- Holds the last motor and reducer of a robot wrist in line, and closes the wrist's front.
- Datum: the wrist's front face and the tool axis.
- Wrist: face 96 x 104 mm with a 68 x 70 opening; four M5 threads on 78 x 86; 4 mm pins at (20, 46) and (-10, -46), seen from the tool.
- Motor: hangs inside the wrist, flange level with the face, 50 mm pilot, four M5 screws on 70.
- Reducer: 95 mm flange seated 45 mm ahead of the face, twelve M3 screws on 84. Its 74 mm body reaches 25.5 mm back from there.
- A 38 mm coupling turns between the two.
- Zero mark: a 5 mm slot, 4 mm deep, in the rim under the reducer's flange, at -75 degrees seen from the tool. At the joint's zero a gauge key drops into it and into the tool flange's slot.
- Loads: 20 kg with its centre 178 mm ahead of the face; 56 N m of twist at peak.
- Dust must stay out. An O-ring in a groove of the wrist's face, 77 x 79 mm along its centre line, seals against this piece; the reducer's flange goes on with sealant. 1,000 a year.

At rest the load bends the joint with 20 x 9.81 x 0.178 = 35 N m, which is little for an aluminium block. What matters is that motor and reducer run true. I mill the piece from 6061-T6 in two set-ups, one for each drive's side.

A 10 mm plate covers the wrist's face, and a round body, 95 mm like the reducer's flange, rises from it to 45 mm. The four M5 screws stand in the plate's corners, about 6 mm clear of that body, so a key reaches them straight from the front.

The reducer's bore stops 18 mm above the wrist face, which leaves its body 1.5 mm of room. The 18 mm web below takes the motor's M5 threads, 11 mm deep. Its 50 mm bore centres the motor and lets the coupling turn.

One pin sits in a round hole and the other in a slot, so the two can't fight each other.

The model, in CadQuery:

```python
"""J6 housing."""

from math import atan2, cos, degrees, radians, sin, tan
import cadquery as cq

REAM_STOCK = 0.25
PITCH = {3: 0.5, 5: 0.8}
CLEARANCE = {5: 5.5}
DOWEL_LENGTH = {4: 12}  # ISO 8734 m6, by diameter: half is pressed in, half lies in a hole or slot of the next piece
DOWEL_PLAY = 0.03
MARK_DEEP = 4
WRIST_MARK = 5

J6_MOTOR_PILOT = 50
J6_MOTOR_PCD = 70
J6_UNIT_BODY = 74  # size 20
J6_UNIT_FLANGE = 95
J6_UNIT_PCD = 84
J6_UNIT_FLANGE_TO = 19
WAVE_SCREWS = 12
WRIST_HALF = 48
WRIST_HIGH = 104
WRIST_FRONT = 72
J6_FACE = 136
J6_PLATE = 10


def polar(radius, angle):
    return radius * cos(radians(angle)), radius * sin(radians(angle))


def ring(pcd, count, start=0.0):
    return [polar(pcd / 2, start + 360 * k / count) for k in range(count)]


def grid(wide, high, at=(0, 0)):
    return [(at[0] + i * wide / 2, at[1] + j * high / 2) for i, j in ((1, 1), (-1, 1), (-1, -1), (1, -1))]


def drilled(side, points, d, drill, sized, depth):
    """Holes drilled to depth and tapped or reamed to the sized depth, into the side's plane."""
    r, core = d / 2, drill / 2
    hole = (
        cq.Workplane("XZ")
        .polyline([
            (0, -depth - core * tan(radians(20))), (core, -depth),
            (core, -sized), (r, -sized), (r, 0), (0, 0)])
        .close()
        .revolve(360, (0, 0), (0, 1))
        .val()
    )
    return side.pushPoints(points).eachpoint(lambda loc: hole.moved(loc), True)


def tapped(side, points, size, thread):
    pitch = PITCH[size]
    return drilled(side, points, size, size - pitch, thread, thread + 3 * pitch)


J6_DOWELS = [(20, 46), (-10, -46)]
J6_HOLES = grid(78, 86)
J6_MARK_ANGLE = -75
J6_SEAT = J6_FACE - J6_UNIT_FLANGE_TO - WRIST_FRONT

motor_side = cq.Workplane(cq.Plane((0, 0, 0), (1, 0, 0), (0, 0, -1)))
reducer_side = cq.Workplane("XY", origin=(0, 0, J6_SEAT))

# plate with the round body on it
housing = (
    cq.Workplane("XY")
    .box(2 * WRIST_HALF, WRIST_HIGH, J6_PLATE, centered=(True, True, False))
    .edges("|Z")
    .fillet(8)
    .union(cq.Workplane("XY").circle(J6_UNIT_FLANGE / 2).extrude(J6_SEAT))
)

# motor pilot and reducer pilot
housing = (
    housing
    .cut(cq.Workplane("XY").circle(J6_MOTOR_PILOT / 2).extrude(19))
    .cut(cq.Workplane("XY", origin=(0, 0, 18)).circle(J6_UNIT_BODY / 2).extrude(J6_SEAT - 18))
)
housing = housing.faces("<Z").edges(cq.selectors.RadiusNthSelector(-1)).chamfer(0.5)
housing = housing.faces(">Z").edges(cq.selectors.RadiusNthSelector(0)).chamfer(0.5)

# motor screws
housing = housing.cut(tapped(motor_side, ring(J6_MOTOR_PCD, 4, 45), 5, 11))

# flange screws
housing = housing.cut(
    cq.Workplane("XY").pushPoints(J6_HOLES).circle(CLEARANCE[5] / 2).extrude(J6_PLATE + 1)
)

# dowel hole
dowel_deep = DOWEL_LENGTH[4] / 2 + 1
u, v = J6_DOWELS[0]
housing = housing.cut(
    drilled(motor_side, [(u, -v)], 4 + DOWEL_PLAY, 4 - REAM_STOCK, dowel_deep, 8)
)

# dowel slot: close across, and free toward the other pin
slot_u, slot_v = J6_DOWELS[1]
slot_angle = degrees(atan2(slot_v - v, slot_u - u))
housing = housing.cut(
    cq.Workplane("XY")
    .center(slot_u, slot_v)
    .slot2D(1 + 4 + DOWEL_PLAY, 4 + DOWEL_PLAY, slot_angle)
    .extrude(dowel_deep)
)

# zero mark
mark_near = J6_UNIT_FLANGE / 2 - 4 + WRIST_MARK / 2
mark_far = J6_UNIT_FLANGE / 2 + 2
housing = housing.cut(
    cq.Workplane("XY", origin=(0, 0, J6_SEAT - MARK_DEEP))
    .center(*polar((mark_near + mark_far) / 2, J6_MARK_ANGLE))
    .slot2D(mark_far - mark_near + WRIST_MARK, WRIST_MARK, J6_MARK_ANGLE)
    .extrude(MARK_DEEP + 1)
)

# reducer screws
housing = housing.cut(tapped(reducer_side, ring(J6_UNIT_PCD, WAVE_SCREWS), 3, 9))

result = housing
```
